In a cycloidal reducer, two lobed discs wobble side by side and must not drift together. Design the piece that keeps them apart.

From the reducer's axis:
- The discs' facing sides are 6 mm apart. Each disc's centre circles the axis at a radius of 2.5 mm, the two opposite each other, at 1440 rpm.
- A disc's edge lies between 81.4 and 86.4 mm from its own centre.
- Around the discs stand 24 fixed pins of 12 mm, on a circle of 180 mm. They pass the gap.
- Eight drive sleeves also cross the gap and reach out to a radius of 70 mm.

Side forces are small and come only from drift. Everything runs in an oil bath. One per reducer, 400 reducers a year.

A loose flat ring is enough, because the fixed pins can centre it. They leave a clear circle of 84 mm radius, so the ring is 83.8 outside and needs no fastening.

The inside radius has two limits. The drive sleeves reach out to 70. The lowest point of a disc's edge comes in to 81.4 - 2.5 = 78.9. At 74 the ring clears the sleeves by nearly 4 mm and always has more than 4 mm of disc face to bear on, so no lobe can hook over its inner edge.

It is 5.8 mm wide, which leaves 0.2 mm of play in the gap for the oil and keeps the discs from being pinched. All edges are chamfered 0.4 so that they don't scrape the discs.

I turn it from C45. The side load is small and the faces are oiled, so it is left unhardened.

The model, in CadQuery:

```python
"""Disc spacer."""

import cadquery as cq

DISC_W = 18
KEEP_R = 83.8
DISC_ZS = (6, 30)
SPACER_R = 74

width = DISC_ZS[1] - DISC_ZS[0] - DISC_W - 0.2

result = (
    cq.Workplane("XY")
    .circle(KEEP_R)
    .circle(SPACER_R)
    .extrude(width)
    .faces("<Z or >Z")
    .edges()
    .chamfer(0.4)
)
```
